- Locks a drone's folding arm by closing over two half-round tongues that lie side by side. Turned by a gloved hand, about 3 N m.
- Distances run outward along the arm from the hinge line.
- The tongues together form a 42 x 4 mm external thread, 1.2 mm deep with 60 degree flanks, from 13 to 31 mm; then a taper from 39.2 mm diameter at 43 mm to 37.2 at 48 mm, where the inner tongue ends.
- Beyond are a 35 mm barrel up to 74 mm and a 30 mm tube.
- A fixed collar, 42.8 mm in diameter, ends at 13 mm. On the hinge's side the arm's link stands out further than the collar and ends at 13.55 mm.
- To unlock, the part must slide outward until it clears the inner tongue.
- In flight the joint carries up to 31 N m of upward bending, with vibration.
- Dust and pesticide residue get into the thread.
- 6,000 a year are needed.

The taper must take up all play, or the arm rattles under 31 N m. So the sleeve's cone has the tongues' slope, 0.2, and its mouth stands 2.2 mm off the collar and 1.65 mm off the link: the cone always seats first.

It is 59 mm long. Toward the outer end a bore of 35.4 mm, which opens to 35.8, guides it on the barrel and lets it slide back over the tube. The coarse thread has clearance for dirt and lets go after about three turns.

Glass-filled nylon is moulded along the axis on two plain cores that meet in the bore and pull straight out. The thread and the relief it runs into, from 28 to 34 mm, are then cut on a lathe, which saves an unscrewing core. About 2.5 mm of wall stays outside the thread. Twenty-eight ribs round that end, 0.8 mm proud of a body about 47 mm across, give a glove its grip.

CAD program (CadQuery, mm):

```python
"""Lock sleeve. The thread is chased on the lathe and runs out in a relief"""

import math
import cadquery as cq

CORE_DRAFT = 0.6
BAND_END = 13
LOCK_D = 42
LOCK_PITCH = 4
LOCK_FIRST = BAND_END + 2.6
NUT_ROOT_W = 1.5
NUT_R = LOCK_D / 2 + 0.2
NUT_FROM, NUT_RELIEF = 18.5, (28, 34)
CONE, CONE_SLOPE = ((43, 19.6), (48, 18.6)), 0.2  # the taper that the sleeve draws together
BARREL_R = 17.5
KNUCKLE_END = 74
SLEEVE_D, SLEEVE_RIBS, SLEEVE_NOSE = 47, 28, BARREL_R + 0.2
SLEEVE_MOUTH, SLEEVE_GRIP, SLEEVE_SHOULDER, SLEEVE_THROAT = BAND_END + 2.2, 49, 52, 58.5  # the mouth stands off the band, so that the taper always closes first


def slope(angle):
    return math.tan(math.radians(angle))


def about_z(profile):
    """Revolves a section of (radius, z)."""
    return cq.Workplane("XZ").polyline(profile).close().revolve(360, (0, 0, 0), (0, 1, 0))


def ribs(r0, r1, width, z0, z1):
    """A ring of ribs between two radii, narrowing from z0 toward z1."""
    return (
        cq.Workplane("XY", origin=(0, 0, z0))
        .polarArray((r0 + r1) / 2, 0, 360, SLEEVE_RIBS)
        .rect(r1 - r0, width)
        .extrude(z1 - z0, taper=CORE_DRAFT)
    )


def thread_turns(root, mouth, wide, z, turns):
    """The groove of the lock's thread about z, turn by turn: so wide at its root radius, and opening to the radius of its mouth."""
    flare = wide / 2 + abs(mouth - root) * slope(30)
    helix = cq.Wire.makeHelix(LOCK_PITCH, LOCK_PITCH, root, center=cq.Vector(0, 0, z))
    groove = (
        cq.Workplane("XZ")
        .polyline([(mouth, z - flare), (mouth, z + flare), (root, z + wide / 2), (root, z - wide / 2)])
        .close()
        .sweep(cq.Workplane(obj=helix), isFrenet=True)
    )
    return [groove.translate((0, 0, k * LOCK_PITCH)) for k in range(turns)]


def sleeve_moulding():
    """z runs out along the arm from the pivot."""
    mouth, r, nose, throat = SLEEVE_MOUTH, SLEEVE_D / 2, SLEEVE_NOSE, SLEEVE_THROAT
    (x0, r0), (x1, r1) = CONE
    taper = [(r0 + CONE_SLOPE, x0 - 1), (r1 - 2 * CONE_SLOPE, x1 + 2)]
    body = about_z([(0, mouth), (r + 0.4, mouth), (r, SLEEVE_SHOULDER), (r - 2.2, throat + 3), (r - 2.4, KNUCKLE_END - 1), (r - 3.4, KNUCKLE_END), (0, KNUCKLE_END)])
    bore = about_z([(0, mouth), (NUT_R + 0.6, mouth), (NUT_R + 0.1, mouth + 0.5), (NUT_R + 0.05, NUT_FROM), (r0 + 0.5, NUT_FROM + 0.6), *taper, (nose, throat), (nose + 0.2, KNUCKLE_END), (0, KNUCKLE_END)])
    return (
        body
        .union(ribs(r - 1, r + 1.2, 2.6, mouth, SLEEVE_GRIP))
        .union(ribs(r - 3.2, r - 1.7, 2, throat, KNUCKLE_END - 2))
        .cut(bore)
    )


relief = (
    cq.Workplane("XY", origin=(0, 0, NUT_RELIEF[0]))
    .circle(NUT_R + 0.05)
    .extrude(NUT_RELIEF[1] - NUT_RELIEF[0])
)
sleeve = sleeve_moulding().cut(relief)
for turn in thread_turns(NUT_R, CONE[0][1] + 0.1, NUT_ROOT_W, LOCK_FIRST - LOCK_PITCH / 2, 4):
    sleeve = sleeve.cut(turn)

result = sleeve
```
